We need 30 rods a year to join the piston of an oil cylinder to a moving machine table. Taking the table bracket's near face as datum, the piston's end face is 559 mm away and has an M16 hole tapped 31 mm deep; the bracket is 25 mm thick with a 17.5 mm clearance hole, and a nut goes on behind it. Between them the rod slides through a 25 mm bore and a polyurethane lip seal in the cylinder head. It pushes with 1960 N and pulls with 1470 N, reversing all day at up to 5.5 m/min, with some grinding dust about.

The seal decides the surface: it needs a hard, smooth rod that dust will not score. I take bright C45 bar, turn and thread both ends, grind the body to 24.92 mm and plate it with 0.02 mm of hard chrome. That makes 24.96 mm, 0.04 under the head's bore.

The body is 559 mm long between square shoulders, so piston and bracket are both clamped against faces. The push passes through these faces, and only the pull through the threads.

The seal's lip must slide on over the bracket end of the body, where a square 24.92 mm edge could cut it. So the body ends there in a taper 3 mm long at 15° to the axis, down to 23.3 mm, with its corners rounded and polished before plating. Round the 17.5 mm hole this leaves 186 mm² of shoulder, which takes the push at 11 MPa.

At the piston end the M16 part is 28 mm long, with a 13 mm undercut that lets the shoulder seat. This is the thinnest section: 1470 N on 133 mm² is 11 MPa. At the bracket end the 16 mm shank is 44 mm long. Its first 18 mm stay plain inside the bracket, and the thread begins before the nut.

Buckling is remote. Pinned over 559 mm, the rod would carry about 125 kN.

The model, in CadQuery:

```python
"""Piston rod."""

import cadquery as cq

PLAY = 0.04  # running clearance
TABLE_TRAVEL = (-265, 240)
ROD_D = 25
PISTON_L = 40
ROD_BRACKET_Y = (1540, 1565)
TUBE_Y = (666, 666 + PISTON_L + TABLE_TRAVEL[1] - TABLE_TRAVEL[0])
CUSHION_L = 10
PITCH = {4: 0.7, 5: 0.8, 6: 1, 8: 1.25, 10: 1.5, 12: 1.75, 16: 2, 24: 3}


def stepped(start, steps, bore=0, edge=0.5):
    """The profile of a shaft or ring: (diameter, z at which it ends) for each step, with both ends chamfered."""
    profile, z = [], start
    for d, end in steps:
        profile += [(d / 2, z), (d / 2, end)]
        z = end
    first, last = profile[0][0], profile[-1][0]
    return [(bore / 2, start), (first - edge, start), (first, start + edge), *profile[1:-1], (last, z - edge), (last - edge, z), (bore / 2, z)]


def relief(d, pitch=None):
    """The diameter of the undercut behind a thread."""
    return round(d - 1.5 * (pitch or PITCH[d]), 1)


PISTON_Y = TUBE_Y[0] - TABLE_TRAVEL[0]
ROD_SHOULDER, ROD_THREAD = PISTON_Y + PISTON_L + CUSHION_L - ROD_BRACKET_Y[0], 28
ROD_CHROME = 0.02
ROD_GROUND = ROD_D - PLAY - 2 * ROD_CHROME
LEAD_IN_D, LEAD_IN = 23.3, 3  # the taper over which the seal slides on, 15 degrees to the axis

profile = stepped(ROD_SHOULDER - ROD_THREAD, [(16, ROD_SHOULDER - 4), (relief(16), ROD_SHOULDER), (ROD_GROUND, 0), (16, 44)], edge=1.5)
corner = profile.index((ROD_GROUND / 2, 0))
profile[corner:corner + 1] = [(ROD_GROUND / 2, -LEAD_IN), (LEAD_IN_D / 2, 0)]  # both corners are rounded and polished before plating

rod = (
    cq.Workplane("XZ")
    .polyline(profile)
    .close()
    .revolve(360, (0, 0), (0, 1))
)

result = rod
```
